Job: the insulating wall of a vacuum interrupter for 24 kV, sealed for life. 1,800 a year.

Heights count from its lower end. A thin stainless cup closes each end; its rim is 80 mm across outside and 1.5 mm thick, and is brazed on. A steel arc shield must be carried at 50 mm. Its flange is 71.4 mm across, and its body, 66 mm across, rises from there to 130 mm. It is lowered in from above. Keep at least 25 mm between its top and the upper end. Below the shield, moving parts up to 54 mm across need to pass.

The outside may measure up to 90 mm. The wall bears atmospheric pressure, a 125 kV impulse from end to end, and the heat of a vacuum brazing furnace.

The material must insulate, hold a vacuum for decades and survive brazing. Alumina does all three, and its ends can be metallised for the braze.

Pressure hardly loads it: 0.1 MPa on a wall of 42 mm radius and 6 mm thickness gives 0.7 MPa. The braze sets the thickness. Between the 0.5 mm chamfers, the end face runs from 36.5 to 41.5 mm radius. The cup's rim stands on it with 2 mm inside and 1.5 mm outside for the fillets.

The tube is 84 mm across and 160 mm long, which leaves 30 mm above the shield. At 50 mm a ledge stands 2.5 mm inwards to carry the shield's flange. Its underside slopes back into the wall, and its bore of 67 mm passes the moving parts.

It is pressed isostatically, turned while green and fired. Firing shrinks it unevenly, so both ends get stock and are ground.

The part in build123d (millimetres):

```python
"""Envelope. Alumina, metallised on its ends and on the ledge that carries the arc shield; it is fired with stock on both ends."""

from math import acos, sin, tan
from build123d import *

ENVELOPE_Z, ENVELOPE_L, ENVELOPE_R, ENVELOPE_WALL = 690, 160, 42, 6
SHIELD_Z = 740
SHIELD_R = 33
CUT = Mode.SUBTRACT


def outline(corners):
    """A face through corners (x, y) or (x, y, radius)."""
    edges, ends = [], []
    for before, here, after in zip([corners[-1], *corners], corners, [*corners[1:], corners[0]]):
        p = Vector(here[:2])
        if len(here) < 3:
            ends.append((p, p))
            continue
        a, b = (Vector(before[:2]) - p).normalized(), (Vector(after[:2]) - p).normalized()
        half = acos(a.dot(b)) / 2
        ends.append((p + a * (here[2] / tan(half)), p + b * (here[2] / tan(half))))
        edges.append(Edge.make_three_point_arc(ends[-1][0], p + (a + b).normalized() * (here[2] / sin(half) - here[2]), ends[-1][1]))
    edges += [Edge.make_line(a[1], b[0]) for a, b in zip(ends, [*ends[1:], ends[0]]) if (a[1] - b[0]).length > 1e-6]
    return Face(Wire(edges))


def turn(profile, mode=Mode.ADD, place=Location()):
    """Revolves corners (r, z) or (r, z, radius) about z."""
    revolve(place * (Plane.XZ * outline(profile)), Axis.Z.located(place), mode=mode)


def bar(d, z0, z1, edge=0.5):
    """A round bar, chamfered at both ends."""
    turn([(0, z0), (d / 2 - edge, z0), (d / 2, z0 + edge), (d / 2, z1 - edge), (d / 2 - edge, z1), (0, z1)])


def bored(d, z0, z1, edge=0.5):
    """A through bore with a lead-in at both ends."""
    turn([(0, z0), (d / 2 + edge, z0), (d / 2, z0 + edge), (d / 2, z1 - edge), (d / 2 + edge, z1), (0, z1)], CUT)


stock = 0

inner, ledge = ENVELOPE_R - ENVELOPE_WALL, SHIELD_Z - ENVELOPE_Z
with BuildPart() as envelope:
    bar(2 * ENVELOPE_R, -stock, ENVELOPE_L + stock, 0.5 + stock)
    bored(2 * inner, -stock, ENVELOPE_L + stock, 0.5 + stock)
    turn([(inner, ledge), (SHIELD_R + 0.5, ledge, 0.5), (SHIELD_R + 0.5, ledge - 5), (inner, ledge - 9)])

result = envelope.part
```
